We need the base of a small walking toy's body, which ties its sides and end walls together and carries motor and battery. Measure from the point under the crank axis, on the centre line. The side plates' inner faces stand 45 mm to each side; each plate is 3 mm thick, with slots 16.25 × 3.25 mm centred 45 mm ahead and 48.5 mm behind. End walls, 3 mm thick with a 16 mm tab, stand 72.5 mm ahead and 68.5 mm behind. Two 3 mm motor brackets have their inner faces 9.5 mm from the centre line, with tabs 16 mm wide at the axis and 11 mm wide 20.5 mm ahead. The motor's screw heads and nuts, just outside the brackets at 20.5 mm, reach up to 1 mm below the floor's top. A 63 g battery box, 49 × 63 mm, lies behind the axis, and two 1.3 mm leads must stay down 29 mm to the left. Children assemble it without glue, indoors; 1,500 a year.

The floor is a flat plate that locates the walls, sides and motor, so I laser cut it from 3 mm colour-faced MDF, 153 mm long and 90 mm wide between the side plates.

Two tabs a side, 16 mm wide, pass through the plates and stand out 5.5 mm. Each has a 2.5 mm long neck for a 3 mm rubber O-ring, which is squeezed there and pulls the plate against the floor's edge without glue. R1 corners lead the tab into its slot and the ring over the tab.

The slots for walls and brackets are 0.25 mm larger than their tabs each way. The lower motor screw's head and nut dip below the floor's top, so two 7 mm square openings clear them. Two 3.3 mm holes, 7 mm apart and centred 29 mm to the left, take a cable tie over the leads. The battery box needs no feature, since foam tape holds it.

The part in build123d (millimetres):

```python
"""Floor."""

from build123d import *

BOARD = 3
TAB_PLAY = 0.25
TAB_WIDE, TAB_NARROW, TAB_CORNER = 16, 11, 1  # the round corners lead a tab into its slot and its ring
TAB_OUT = 5.5
RING_SEAT = 2.5
RING_NOTCH = 1.5
RUN_HOLE = 3.3
INNER_Y = 45  # the side plates' inner faces
FRONT_X, REAR_X = 72.5, -68.5  # middles of the walls
FLOOR_FRONT, DECK_REAR = 77.5, -75.5
FLOOR_TABS_X = (45, -48.5)
GEARBOX_WIDE = 19
MOUNT_X = 20.5
BRACKET_Y = GEARBOX_WIDE / 2
NUT_RELIEF = 7  # square in the floor under the lower motor screw's head and nut
LEAD_Y = 29
TIE_SPAN = 7
RIGHT, LEFT = SIDES = (-1, 1)


def ring_tab(width, out=TAB_OUT):
    """A tab that points along +y from the edge at the origin, necked for a rubber ring just past the next panel."""
    with BuildSketch(mode=Mode.PRIVATE) as tab:
        Rectangle(width, BOARD + out, align=(Align.CENTER, Align.MIN))
        fillet(tab.vertices().group_by(Axis.Y)[-1], TAB_CORNER)
        with Locations(*[(s * width / 2, BOARD + RING_SEAT / 2) for s in SIDES]):
            Rectangle(2 * RING_NOTCH, RING_SEAT, mode=Mode.SUBTRACT)
    return tab.sketch


with BuildPart() as floor:
    with BuildSketch():
        with Locations((DECK_REAR, 0)):
            Rectangle(FLOOR_FRONT - DECK_REAR, 2 * INNER_Y, align=(Align.MIN, Align.CENTER))
        with Locations(*[Location((x, s * INNER_Y), 90 - s * 90) for x in FLOOR_TABS_X for s in SIDES]):
            add(ring_tab(TAB_WIDE))
        with Locations((FRONT_X, 0), (REAR_X, 0)):
            Rectangle(BOARD + TAB_PLAY, TAB_WIDE + TAB_PLAY, mode=Mode.SUBTRACT)
        for s in SIDES:  # seats of the motor brackets
            with Locations((0, s * (BRACKET_Y + BOARD / 2))):
                Rectangle(TAB_WIDE + TAB_PLAY, BOARD + TAB_PLAY, mode=Mode.SUBTRACT)
                with Locations((MOUNT_X, 0)):
                    Rectangle(TAB_NARROW + TAB_PLAY, BOARD + TAB_PLAY, mode=Mode.SUBTRACT)
                    with Locations((0, s * BOARD)):
                        Rectangle(NUT_RELIEF, NUT_RELIEF, mode=Mode.SUBTRACT)
        with Locations(*[(0, LEAD_Y + s * TIE_SPAN / 2) for s in SIDES]):  # for the cable tie
            Circle(RUN_HOLE / 2, mode=Mode.SUBTRACT)
    extrude(amount=BOARD)

result = floor.part
```
